The robot's main brush needs a body that carries its sweeping strips. Datum: middle of the brush, x along its axis.

Two rubber blades and two bristle strips alternate round it. Each is 2 mm thick, 143.6 mm long and 9.8 mm high at mid-length, and their tips must run at a radius of 19 mm. They should meet the floor gradually, not all at once, or the brush will drum.

An end plug closes each end. Its 22 mm flange lies at x ±72.8, with a 0.3 mm high ring ridge facing the body, between 16.7 and 18.1 mm in diameter. Its spigot is 16.25 mm in diameter and 3 mm long, and a narrower socket, up to 12.2 mm across its corners, reaches 12.8 mm in.

The brush turns at 1,100 rpm, and the motor can put 0.09 N m into one end. Grit, hair and damp dust. 60,000 a year.

A tube is light and stiff in twist, and at 0.09 N m stress hardly matters. The moulding has to stay straight, so it needs even walls. These run from 1.2 mm under the grooves to 3.6 mm between them near the web, so they are even only in that each quarter is alike; that balances the shrinkage about the axis. I use ABS, which also takes adhesive for the strips and welds to the plugs' ridges.

The outside is 22 mm in diameter and the length 145 mm, so each end meets a ridge's crest. The bore is 16.4 mm for the spigots. It is formed by a core from each end, with 0.6° draft, and the two cores leave a 2 mm web in the middle.

Four grooves, 2.05 mm wide, have their floors 9.2 mm from the axis, which puts the 9.8 mm strips at the 19 mm radius. They slant by 2.5°, so each strip meets the floor progressively from one end to the other. At least 1.2 mm of wall remains between groove and bore.

CAD program (CadQuery, mm):

```python
"""Roller core. A tube along x with a web in its middle, and four slanted grooves for blades and bristles."""

import math
import cadquery as cq

DRAFT = 0.6  # degrees, in the bore beyond its first 3 mm; the grooves and the outside have none
RIDGE = 0.3
ROLLER_L = 148
CORE_D, CORE_BORE, GROOVE_R, BLADE_SLANT, PLUG_FLANGE = 22, 16.4, 9.2, 2.5, 1.2


def lean(height, draft=DRAFT):
    """How far a drafted wall leans over a height."""
    return height * math.tan(math.radians(draft))


CORE_L = ROLLER_L - 2 * PLUG_FLANGE

half, bore = CORE_L / 2 - RIDGE, CORE_BORE / 2
groove = (
    cq.Workplane("XY", origin=(0, 0, GROOVE_R))
    .transformed(rotate=(0, 0, BLADE_SLANT))
    .rect(CORE_L + 2, 2.05)
    .extrude(CORE_D - GROOVE_R)
)

core = cq.Workplane("YZ").circle(CORE_D / 2).extrude(half, both=True)
for side in (1, -1):
    core = core.cut(
        cq.Workplane("XY")
        .polyline([
            (side * half, 0),
            (side * half, bore),
            (side * (half - 3), bore),
            (side, bore - lean(half)),
            (side, 0),
        ])
        .close()
        .revolve(360, (0, 0, 0), (1, 0, 0))
    )
for a in range(0, 360, 90):
    core = core.cut(groove.rotate((0, 0, 0), (1, 0, 0), a))

result = core
```
